Under a folding welding table hangs a square cross tube, 28 mm wide with 3 mm corner radii. Two of these pieces are welded to its underside and carry the hinge of a leg brace.

Measure from the tube's underside and centre line, with x toward the table's middle:
- Hinge axis: 19.8 mm down, at x = 7.4 mm, parallel to the tube.
- Hinge screw: M10 thread, 18 mm long, with a shoulder that seats on one face. A thin M10 nut, 5 mm high, locks it on the other.
- Load on the shoulder, 15.8 mm from the seat: 750 N horizontally and 450 N upward.
- Tool pins come down through the table top beside the tube. Nothing may stand beyond x = 17.5 mm.
- Dry indoor use; 4,000 pieces a year.

The hinge axis is off the tube's centre line, toward a row of tool pins. A lug centred on its hole and 28 mm wide would reach x = 21.4 mm, into their way. So the outline is set back 4 mm from the hole and ends at 17.4 mm. That leaves 5 mm of steel beside the thread on the pin side and 13 mm on the other, and puts more of the top edge under the tube for welding.

It is 10 mm S355 plate, laser cut and tapped M10. The 18 mm thread fills the plate and the 5 mm nut, with 3 mm over. Through the hole, 450 x 20.8 = 9.4 N·m bends 18 x 10 mm of steel to about 31 MPa. The 750 N twists the lug with 15.6 N·m, about 21 MPa of shear.

The lug ends 15 mm below the axis, with 6 mm rounded corners.

The part in CadQuery (millimetres):

```python
"""Hinge lug. The origin is on the hinge axis; y points up to the tube, x toward the table's middle."""

from math import cos, radians, sin
import cadquery as cq

HEIGHT = 805
TOP_T = 3.8
UNDER = HEIGHT - TOP_T
TUBE = 28
SLOPE = 50
FOOT = 500
HINGE = 468
HINGE_ABOVE = 4.5
LUG_T = 10
LUG_R = 6
LUG_END = 15
HINGE_LUG_W, HINGE_LUG_BACK = 28, 4  # set back from its hole, clear of the fixture holes above it
M10 = 10
RUN, RISE = cos(radians(SLOPE)), sin(radians(SLOPE))
CROSSING_Z = FOOT * RISE + TUBE / 2 * RUN
HINGE_Z = CROSSING_Z + HINGE * RISE + HINGE_ABOVE * RUN
HINGE_DROP = UNDER - TUBE - HINGE_Z
width = HINGE_LUG_W
drop = HINGE_DROP
back = HINGE_LUG_BACK

lug = (
    cq.Workplane("XY")
    .center(-back, (drop - LUG_END) / 2)
    .rect(width, LUG_END + drop)
    .extrude(LUG_T)
    .edges("|Z and <Y")
    .fillet(LUG_R)
    .faces(">Z")
    .workplane(origin=(0, 0, 0))
    .hole(M10)  # tapped for the shoulder screw
)

result = lug
```
